- Two of these, 46 mm apart, take the push of the actuator that lifts a mower's head. 600 a year.
- Datum: the actuator's 10 mm front pin, head lowered. The head's hinge axis is 51 mm ahead and 125 mm above.
- The actuator pushes forward and 21° upward, with up to 6 kN on the pair.
- With the actuator still, the ground must be able to push the head up by about 20°.
- The head offers a box beam, its rear face 16 mm ahead and its top 8 mm below the pin. A hood sheet rises at 39° from the beam's front edge, 56 mm ahead.
- The lugs pass through a hull opening that reaches from 57 mm below the pin to 30 mm above.
- Mud and wet.

A round hole would tie the head to the actuator, so each lug has a slot. The pin pushes on its front end to lift. When the ground raises the head, the pin slides back through 45 mm, which frees the head by about 20°. The slot rises 12° toward the rear, and the lug still passes under the top of the hull's opening.

The lug is laser cut from 6.35 mm S235, so slot and outline come in one cut. Half of 6 kN on a 10 mm pin gives 3,000 / (10 × 6.35) = 47 MPa of bearing pressure. The slot is 10.3 mm wide, with about 11 mm of metal beside it.

The front is shaped to sit on three faces: 34 mm down the beam's rear, 40 mm across its top and 40 mm up the hood's slope. The push therefore goes mainly into the beam, only 16 mm from the pin, and the welds on top and slope keep the lug from turning.

The part in build123d (millimetres):

```python
"""Lift lug. x = 0 is the middle of its thickness, y runs forward and z up; the datum, the actuator's front pin, lies at y = 844, z = 280."""

import math
from build123d import *

STRONG = 6.35  # 1/4 inch
SIDES = (-1, 1)
HOOD_LINE = [(900, 138), (900, 272), (1005, 357), (1135, 357), (1386, 252), (1386, 151)]
HOOD_BEAM = (40, 50, 3)  # width, height, wall
LIFT_PIN = (844, 280)  # y, z of its pin in the head
LIFT_PIN_D = 10
LIFT_FLOAT = 45  # slots that let the head ride over the ground
LIFT_SLOT_RISE = 12  # degrees, to the rear


def polar(r, degrees, about=(0, 0)):
    return about[0] + r * math.cos(math.radians(degrees)), about[1] + r * math.sin(math.radians(degrees))


def turned(point, degrees, about):
    return polar(math.dist(point, about), math.degrees(math.atan2(point[1] - about[1], point[0] - about[0])) + degrees, about)


def outline(points):
    """A face through (u, v) corners; (u, v, r) rounds that corner."""
    ends, edges = [], []
    for k, p in enumerate(points):
        a, b, c = (Vector(*q[:2]) for q in (points[k - 1], p, points[(k + 1) % len(points)]))
        if len(p) < 3 or not p[2]:
            ends.append((b, b))
            continue
        u, v = (a - b).normalized(), (c - b).normalized()
        half = math.radians(u.get_angle(v)) / 2
        ends.append((b + u * (p[2] / math.tan(half)), b + v * (p[2] / math.tan(half))))
        edges.append(Edge.make_three_point_arc(ends[-1][0], b + (u + v).normalized() * (p[2] / math.sin(half) - p[2]), ends[-1][1]))
    edges += [Edge.make_line(ends[k - 1][1], ends[k][0]) for k in range(len(ends)) if (ends[k - 1][1] - ends[k][0]).length > 1e-6]
    face = Face(Wire.combine(edges)[0])
    return face if face.normal_at().Z > 0 else -face


def on_hood(share):
    """A point of the hood's rear slope, at this share of its length from the beam's front edge."""
    a, b = (Vector(*p) for p in HOOD_LINE[1:3])
    return tuple(a + (b - a) * share)[:2]


(y, z), beam, half = LIFT_PIN, HOOD_LINE[1][0] - HOOD_BEAM[0], 16
tail = [(*turned((y - LIFT_FLOAT - half, z + s * half), -LIFT_SLOT_RISE, LIFT_PIN), 15) for s in SIDES]
with BuildPart() as lug:
    with BuildSketch(Plane.YZ):
        add(outline([tail[0], (y - 4, z - half, 10), (beam, z - 42), (beam, HOOD_LINE[1][1]), HOOD_LINE[1], on_hood(0.3), (y, z + half, 40), tail[1]]))
        with Locations(polar(LIFT_FLOAT / 2, 180 - LIFT_SLOT_RISE, LIFT_PIN)):
            SlotOverall(LIFT_FLOAT + LIFT_PIN_D + 0.3, LIFT_PIN_D + 0.3, rotation=-LIFT_SLOT_RISE, mode=Mode.SUBTRACT)
    extrude(amount=STRONG / 2, both=True)

result = lug.part
```
